The upper end of a robot's hollow link arm has a round opening, 230 mm across, through which fitters reach the elbow's screws. We need 60 covers a year for it. The machined rim round the opening is 285 mm in outside diameter and has six M6 threads on a 256 mm circle. A swivelling cable elbow with an M50 thread passes through the cover's centre, with a 64 mm flange outside and a nut inside; allow for someone pulling on it with 200 N. Outside there are splashes of stone slurry.

A flat disc is enough, since the rim is machined and nothing stands above it. Laser-cut 5052-H32 sheet resists the wet, and is tumbled and painted.

The disc is 278 mm across. It stays about 3.5 mm inside the rim's edge and leaves 7.7 mm of metal outside the 6.6 mm screw holes. The central hole is 51 mm, an easy fit for the M50 thread, and the fitting's flange and nut clamp the sheet round it.

Thickness is 3 mm. Taken as a disc clamped at its screws, it bows by about 0.4 mm under a 200 N pull, which does no harm. Six screws hold it, so it comes off quickly when the elbow's screws have to be reached.

CAD program (FreeCAD, mm):

```python
"""Crown cover."""

import math
import FreeCAD as App
import Part
from FreeCAD import Vector

CLEAR = {3: 3.4, 4: 4.5, 5: 5.5, 6: 6.6, 8: 9, 10: 11, 12: 13.5, 16: 17.5, 20: 22, 24: 26}


def polar(radius, angle):
    return radius * math.cos(math.radians(angle)), radius * math.sin(math.radians(angle))


def circle_of(pcd, count):
    """The points of a bolt circle; the first lies half a step from the x axis."""
    step = 360 / count
    return [Vector(*polar(pcd / 2, step / 2 + k * step), 0) for k in range(count)]


HARNESS_HOLE = 51
COVER_BOLTS = (256, 6)  # pcd, count
SHEET = 3

cover = Part.makeCylinder(139, SHEET)
holes = [Part.makeCylinder(HARNESS_HOLE / 2, SHEET)]
holes += [Part.makeCylinder(CLEAR[6] / 2, SHEET, point) for point in circle_of(*COVER_BOLTS)]
cover = cover.cut(holes)

result = cover
Part.show(result)
```
